A worm shaft runs in a pair of angular contact bearings, mounted back to back. Their outer rings rest on both sides of a fixed 4 mm rib. This part goes between the inner rings and decides how hard the pair is preloaded.
- Shaft: 35 mm in diameter.
- Inner rings: 35 mm bore, about 44 mm outside at the faces that meet the part.
- Rib: 54 mm bore. It stands still while the part turns.
- A lock nut, M35 × 1.5, clamps both inner rings and the part against a shaft shoulder. It is to be tightened fully, without feeling for the preload.
- Worm thrust: 2.45 kN either way.
- Speed 3,000 rpm, in gear oil.
- 400 a year, each matched to its bearings.

The nut is to be tightened fully, so the preload has to come from a length and not from the fitter's hand. This ring is that length. It is nominally 4 mm long, like the rib between the outer rings, and is ground to suit each pair. Taking a little off lets the inner rings move closer together, which raises the preload.

It is turned from C45 and ground on its end faces. The bore is 35.1 mm, so it slides over the 35 mm shaft and settles square between the rings.

The outside is 42 mm. That keeps it on the solid faces of the inner rings and 6 mm clear of the rib, which stands still. Inside the chamfers, its faces measure π/4 × (41² − 36.1²) = 297 mm². Each 10 kN of the nut's force presses on them with 10,000 / 297 = 34 MPa.

The part in OpenSCAD (millimetres):

```openscad
// Bearing spacer.

$fn = 96;

EDGE = 0.5;

WORM_BEARING_BORE = 35;
// the spacer's nominal length, like the rib's: ground to the pair's preload, so that the nut is tightened solid
RIB = 4;

BEARING_SPACER_OUT = 42;
BEARING_SPACER_IN = WORM_BEARING_BORE + 0.1;

// The section that a ring is revolved from, with its edges broken.
module half_section(outside, inside, long) {
    ro = outside / 2;
    ri = inside / 2;
    polygon([
        [ro - EDGE, 0], [ro, EDGE],
        [ro, long - EDGE], [ro - EDGE, long],
        [ri + EDGE, long], [ri, long - EDGE],
        [ri, EDGE], [ri + EDGE, 0]
    ]);
}

module spacer() {
    rotate_extrude()
        half_section(BEARING_SPACER_OUT, BEARING_SPACER_IN, RIB);
}

spacer();
```
